- Holds the rear rotor bearing of a robot's wrist joint, and guides the brake's pin.
- Datum: the housing's seat plane and the rotor's axis; up is away from the motor.
- Housing: 50 mm bore below the seat; three M3 at radius 29.5, at 60, 180 and 300 degrees; 69 mm bore above.
- Bearing: 26 outside, 5 wide, from -0.5 to 4.5. It is pushed upward with up to 115 N.
- Motor winding ends at -3.5. Its leads leave it at radius 22, 240 degrees.
- A washer on the rotor, radius 12.5, turns at 6.5.
- Brake pin: 6 mm, at radius 21, 120 degrees, with a light spring below it. It takes about 25 N sideways. Its solenoid's bracket has two M3 screws 8 mm further out, 11 mm apart.
- 300 a year.

Bearing and motor must share one axis, so bearing bore and locating spigot are turned together from aluminium bar. The holes follow in a jig.

The flange is 6 mm thick and 68 mm across. It ends 0.5 mm under the turning washer. A spigot 2.5 mm deep centres it in the 50 mm bore and stays 1 mm off the winding. The bearing sits against a 1.5 mm lip. The 115 N push shears the lip at only 115 / (π x 26 x 1.5) = 0.9 MPa.

The pin's pocket lies over the spigot, where the metal is 8.5 mm thick. It can therefore be 7.5 mm deep and still keep a floor for the spring. A 1.5 mm vent lets air out as the pin moves. The motor's leads pass through a 9 mm slot that is open at the rim, so they are laid in from the side and not threaded.

CAD program (FreeCAD, mm):

```python
"""Small end shield. The housing's seat plane is at z = 8; z points away from the motor."""

import math
import FreeCAD as App
import Part
from FreeCAD import Vector

CLEAR = {3: 3.4, 4: 4.5, 5: 5.5, 6: 6.6, 8: 9, 10: 11, 12: 13}
LEAD_IN = 0.5
radius, wall = 38, 3.5
posts, post_r = (60, 180, 300), 29.5
stator_r, seat = 25, 8
bearing_r = 13
pin_r, brake_angle, lead_r, lead_angle = 21, 120, 21, 240
PILOT = 2.5
LIP = 1.5
SHIELD = 6
LEAD_SLOT = 9
PIN_D = 6
PIN_POCKET = 7.5
PIN_VENT = 1.5
BRIDGE_SCREWS = [(8, -5.5), (8, 5.5)]
Z = Vector(0, 0, 1)


def polar(radius, angle, z=0):
    return Vector(radius * math.cos(math.radians(angle)), radius * math.sin(math.radians(angle)), z)


def half_section(*points):
    """The half section of a round piece from (radius, height) corners; a third number is the corner's chamfer."""
    corners = [Vector(point[0], 0, point[1]) for point in points]
    broken = []
    for k, point in enumerate(points):
        here = corners[k]
        neighbours = corners[k - 1], corners[(k + 1) % len(points)]
        if len(point) > 2:
            broken += [here + (other - here).normalize() * point[2] for other in neighbours]
        else:
            broken.append(here)
    return Part.Face(Part.makePolygon(broken + broken[:1]))


def holes(places, diameter, depth):
    """Holes that go down from their places."""
    return [Part.makeCylinder(diameter / 2, depth, place, Vector(0, 0, -1)) for place in places]


top, rim, low = seat + SHIELD, radius - wall - 0.5, seat - PILOT


def brake_place(x=0, y=0):
    return App.Rotation(Z, brake_angle).multVec(Vector(pin_r + x, y, top))


shield = half_section((bearing_r, low, LEAD_IN), (stator_r - 0.04, low, LEAD_IN), (stator_r - 0.04, seat), (rim, seat),
                      (rim, top, LEAD_IN),
                      (bearing_r - 2, top), (bearing_r - 2, top - LIP), (bearing_r, top - LIP)).revolve(Vector(), Z, 360)

cuts = holes([polar(post_r, angle, top) for angle in posts], CLEAR[3], SHIELD)
cuts += holes([brake_place()], PIN_D, PIN_POCKET)
cuts += holes([brake_place()], PIN_VENT, SHIELD + PILOT)
cuts += holes([brake_place(x, y) for x, y in BRIDGE_SCREWS], 3, SHIELD + PILOT)

# The lead slot has a round inner end and runs out through the rim
half = LEAD_SLOT / 2
a, b = Vector(lead_r, half, low), Vector(lead_r, -half, low)
c, d = Vector(lead_r + 30, -half, low), Vector(lead_r + 30, half, low)
slot = Part.Wire([
    Part.Arc(a, Vector(lead_r - half, 0, low), b).toShape(),
    Part.LineSegment(b, c).toShape(),
    Part.LineSegment(c, d).toShape(),
    Part.LineSegment(d, a).toShape(),
])
lead_slot = Part.Face(slot).extrude(Vector(0, 0, top - low))
lead_slot.rotate(Vector(), Z, lead_angle)
cuts.append(lead_slot)

for tool in cuts:
    shield = shield.cut(tool)

result = shield
Part.show(result)
```
